The cover needed here closes a switch mechanism around its upright shaft, the datum for x and y. The housing is 43 x 92, with its top at z = 30.5, or 28 beyond y = ±36. It has undercut recesses, 4.7 wide, in both end walls at x = ±11, z = 20. Both its sides are notched at y = -38.5, 3 deep and 8.9 wide, down to z = 25. Tie rods, M4, cross at y = ±38.5, z = 30.1. Position flags turn on a 37.4 diameter at z = 41.5 to 48.3, and one quarter must show. Their drum, 34.4 across, rises to z = 49.5. A removable handle's skirt, 42 inside and 49 outside, comes down to z = 37.5. A 4 mm latch shaft rocks at y = -12, z = 32.6. Its button, 6 wide at x = 3.5, y = -22, rises to z = 40.5. A padlock hasp, 3 thick, hooks a 2 x 10 steel staple along x, centred at x = 3.5, y = -48, z = 34.8. The cover holds the staple against a 150 N pull. Labels 9.4 wide lie at y = ±31. Free room ends at y = -57. 10,000 yearly.

So many openings and seats suit one moulding, and PA6-GF30 V0 is stiff enough for the padlock's pull.

The tray's top lies at z = 37, just under the handle's skirt. A collar of 41.5 rises inside the skirt to z = 50. A window of 88 degrees shows one flag, the collar's wall hides the others, and a lip covers their tops.

The staple is moulded in across a well 7 wide, in a bow that reaches y = -56, so it needs no fastener that could be undone. Four snap legs, 1.05 thick, hold the cap for normal use, but a pull on the locked handle could spring them. Two eyes therefore surround the front tie rod, which takes that pull.

A half-open bearing under the roof carries the latch shaft, and a 6.5 slot lets its button through. Labels lie in shallow seats. There is also a slot for a sealing wire, and a pocket in each corner.

The part in CadQuery (millimetres):

```python
"""Mechanism cap."""

from math import cos, radians, sin, tan
import cadquery as cq

DRAFT = 0.5
DEEP_DRAFT = 1
WALL, RIB = 2, 1.2
CORNER_R = 0.8
ROOT_R = 0.5
LEAD_IN = 0.5
PLAY = 0.1
M4_HOLE = 4.3
HALF_D = 46
SHELL_H = 30.5
CAP_TOP = 37
STEP_H = 28
ROD_Y = 38.5
ROD_Z = 30.1
STRIP_Y = (26, 36)
STRIP_T = 0.25
CAP_BEVEL = (0.7, 1.4)
MECH_W = 43
LEG_X, LEG_W, LEG_END = 11, 4.5, 18  # snap legs
LEG_T, LEG_BARB, LEG_LAND, LEG_CATCH = 1.05, 0.55, 0.5, 20
BOW_Y, BOW_R, BOW_HOLLOW = 56, 28, 17
WELL_W, WELL_Y, WELL_MOUTH_TOP = 7, (-53, -46.5), 34  # the handle's hasp enters here
STAPLE_AT, STAPLE_D, STAPLE_L = (3.5, -48, 34.8), 2, 10
CAP_EYE = 8.3
COLLAR_D, COLLAR_BORE, COLLAR_TOP = 41.5, 38.2, 50
COLLAR_MARKS, MARK_DEEP = (8, 3), 0.7  # widths
LATCH_SLOT, SEAL_SLOT = (6.5, (-25, -21)), (2.5, (-40, -38.5))  # width, y
FRONT_POCKET, REAR_POCKET, POCKET_DEEP = (5.5, 5.4, -45), (4.5, 4), 3  # reach, width, y
LATCH_AT = (-12, 32.6)
LATCH_D = 4
DRUM_D = 34.4
DRUM_GAP = 0.4
FLAG_WINDOW = (42, 48.5)
FLAG_WINDOW_ARC = (191, 279)
HASP_SLOT = 4.8


def both(half):
    return (-half, half)


def about(middle, size):
    return (middle - size / 2, middle + size / 2)


def wider(span, margin):
    return (min(span) - margin, max(span) + margin)


def block(x, y, z, taper=0):
    """An extruded rectangle over three spans; a taper narrows it from the first z to the second."""
    return (
        cq.Workplane("XY", origin=(sum(x) / 2, sum(y) / 2, z[0]))
        .rect(abs(x[1] - x[0]), abs(y[1] - y[0]))
        .extrude(z[1] - z[0], taper=taper)
    )


def hollow(x, y, z, radius=CORNER_R):
    """The core of a rectangular pocket with all its inside corners rounded."""
    return block(x, y, z, DRAFT).edges("not <Z").fillet(radius)


def barrel(d, z, centre=(0, 0), taper=DRAFT):
    """A drafted round boss or hole."""
    height = z[1] - z[0]
    top_r = d / 2 - height * tan(radians(taper))
    return cq.Workplane(obj=cq.Solid.makeCone(d / 2, top_r, height, cq.Vector(*centre, z[0]), cq.Vector(0, 0, 1)))


def paired(feature):
    """A feature and its twin, half a turn about the Z axis."""
    return feature.union(feature.rotate((0, 0, 0), (0, 0, 1), 180))


def cap_tray(width):
    """The tray over the housing, with notches for the tie rods."""
    half = width / 2
    notch = hollow(both(width), about(ROD_Y, M4_HOLE), (STEP_H, ROD_Z + M4_HOLE / 2), WALL)
    bevel = (
        cq.Workplane("XZ")
        .polyline([(half - CAP_BEVEL[0], CAP_TOP), (half, CAP_TOP - CAP_BEVEL[1]), (half, CAP_TOP)])
        .close()
        .extrude(HALF_D, both=True)
    )
    return (
        block(both(half), both(HALF_D), (STEP_H, CAP_TOP), DRAFT)
        .cut(hollow(both(half - WALL), both(HALF_D - WALL), (STEP_H, CAP_TOP - WALL)))
        .cut(block(both(half), both(ROD_Y), (STEP_H, SHELL_H)))
        .cut(paired(notch))
        .cut(paired(bevel))
    )


def strip_seats(width):
    return paired(block(both(width / 2), STRIP_Y, (CAP_TOP - STRIP_T - PLAY, CAP_TOP)))


def snap_legs():
    back = HALF_D - LEG_T
    profile = (
        cq.Workplane("YZ")
        .polyline([
            (back, STEP_H), (back, LEG_CATCH), (back - LEG_BARB, LEG_CATCH), (back - LEG_BARB, LEG_CATCH - LEG_LAND),
            (back, LEG_END), (HALF_D + WALL, LEG_END), (HALF_D + WALL, STEP_H),
        ])
        .close()
        .extrude(LEG_W, both=True)
    )
    leg = block(both(LEG_W / 2), (back - WALL, HALF_D), (STEP_H, LEG_END), DRAFT).intersect(profile)
    return paired(leg.translate((-LEG_X, 0, 0)).union(leg.translate((LEG_X, 0, 0))))


def well_mouth():
    """The hasp's toe passes through it, under the staple."""
    return hollow(about(STAPLE_AT[0], WELL_W - LEAD_IN), (-BOW_Y - WALL, sum(WELL_Y) / 2), (STEP_H, WELL_MOUTH_TOP), ROOT_R)


def cap_bow():
    """The bow at the cap's front, cored on both sides of the padlock staple."""
    centre, seat, roof = (0, BOW_R - BOW_Y), about(STAPLE_AT[0], STAPLE_L + 2 * RIB), CAP_TOP - WALL
    left, right = [block(span, (-BOW_Y, -HALF_D), (STEP_H, roof), DRAFT) for span in zip(both(BOW_HOLLOW), seat)]
    cores = left.union(right)
    for side in both(MECH_W / 2):
        cores = cores.cut(
            block(about(side, 2 * (FRONT_POCKET[0] + RIB)), (-BOW_Y, -HALF_D), (CAP_TOP - POCKET_DEEP - RIB, roof))
        )
    cores = cores.intersect(barrel(2 * (BOW_R - WALL), (STEP_H, roof), centre))
    return (
        barrel(2 * BOW_R, (STEP_H, CAP_TOP), centre)
        .intersect(
            block(both(MECH_W / 2 - CAP_BEVEL[0] - PLAY), wider((-BOW_Y, -HALF_D), WALL / 2), (STEP_H, CAP_TOP), DRAFT)
        )
        .cut(cores)
        .cut(well_mouth())
    )


def padlock_staple():
    x, y, z = STAPLE_AT
    return (
        cq.Workplane("YZ", origin=(x - STAPLE_L / 2, y, z))
        .circle(STAPLE_D / 2)
        .extrude(STAPLE_L)
        .edges("%CIRCLE")
        .chamfer(STAPLE_D / 10)
    )


half, roof, floor = MECH_W / 2, CAP_TOP - WALL, CAP_TOP - POCKET_DEEP
(x, _, z), (reach, width, pocket_y) = STAPLE_AT, FRONT_POCKET

cap = cap_tray(MECH_W).union(cap_bow()).cut(strip_seats(MECH_W)).union(snap_legs())

eye_r = CAP_EYE / 2
for side in both(half - WALL / 2):
    eye = (
        cq.Workplane("YZ", origin=(side, -ROD_Y, ROD_Z))
        .moveTo(-eye_r, 0)
        .threePointArc((0, -eye_r), (eye_r, 0))
        .lineTo(eye_r, eye_r)
        .lineTo(-eye_r, eye_r)
        .close()
        .moveTo(0, 0)
        .circle(M4_HOLE / 2)
        .extrude(WALL / 2 - PLAY, both=True)
    )
    cap = cap.union(eye)

# The padlock staple is moulded in across its well.
for end in (CAP_TOP, STEP_H):
    flare = abs(end - z) * tan(radians(DRAFT))
    cap = cap.cut(block(wider(about(x, WELL_W), flare), wider(WELL_Y, flare), (end, z), DRAFT))
cap = cap.cut(padlock_staple())
cap = cap.cut(
    block(about(x, HASP_SLOT), (WELL_Y[1] - 2 * PLAY, CORNER_R + WALL + PLAY - HALF_D), (STEP_H, roof), DRAFT)
)  # the hasp's tip reaches in under the roof

latch_r = LATCH_D / 2 + PLAY
latch_bearing = (
    cq.Workplane("YZ", origin=(0, *LATCH_AT))
    .moveTo(-latch_r, -LATCH_D)
    .lineTo(latch_r, -LATCH_D)
    .lineTo(latch_r, 0)
    .threePointArc((0, latch_r), (-latch_r, 0))
    .close()
    .extrude(half, both=True)
)
cap = cap.cut(latch_bearing)

# The collar's window shows the position flag, and its rim is marked.
drum_hole = (
    cq.Workplane("XY", origin=(0, 0, CAP_TOP))
    .circle(DRUM_D / 2 + DRUM_GAP)
    .extrude(COLLAR_TOP - CAP_TOP)
)
flag_window = (
    cq.Workplane("XY", origin=(0, 0, FLAG_WINDOW[0]))
    .polyline([(0, 0)] + [(COLLAR_D * cos(radians(a)), COLLAR_D * sin(radians(a))) for a in FLAG_WINDOW_ARC])
    .close()
    .extrude(FLAG_WINDOW[1] - FLAG_WINDOW[0])
)
mark_z = (COLLAR_TOP - MARK_DEEP, COLLAR_TOP)
cap = (
    cap.union(barrel(COLLAR_D, (CAP_TOP, COLLAR_TOP), taper=DEEP_DRAFT))
    .cut(barrel(COLLAR_BORE, (roof - CORNER_R - PLAY, FLAG_WINDOW[1]), taper=DEEP_DRAFT))
    .cut(drum_hole)
    .cut(flag_window)
    .cut(block(both(COLLAR_MARKS[0] / 2), both(COLLAR_BORE / 2), mark_z))
    .cut(block((0, COLLAR_D / 2), both(COLLAR_MARKS[1] / 2), mark_z))
)

# for the handle latch, and for a sealing wire
for slot, span in (LATCH_SLOT, SEAL_SLOT):
    cap = cap.cut(block(about(x, slot), span, (roof, CAP_TOP)))

# A pocket in each corner, with its floor
pocket_floors = (
    cq.Workplane("XY", origin=(0, 0, floor - RIB))
    .rarray(MECH_W, 2 * HALF_D, 2, 2)
    .rect(2 * (reach + RIB), 2 * (REAR_POCKET[1] + RIB))
    .extrude(roof - floor + RIB)
    .intersect(block(both((MECH_W - WALL) / 2), both(HALF_D - WALL / 2), (floor - RIB, roof)))
)
front_pockets = (
    cq.Workplane("XY", origin=(0, 0, floor))
    .pushPoints([(-half, pocket_y), (half, pocket_y)])
    .slot2D(2 * reach, width)
    .extrude(POCKET_DEEP)
)
rear_pockets = (
    cq.Workplane("XY", origin=(0, 0, floor))
    .pushPoints([(-half, HALF_D), (half, HALF_D)])
    .rect(*[2 * size for size in REAR_POCKET])
    .extrude(POCKET_DEEP)
    .edges("|Z")
    .fillet(ROOT_R)
)
cap = cap.union(pocket_floors).cut(front_pockets).cut(rear_pockets)

result = cap
```
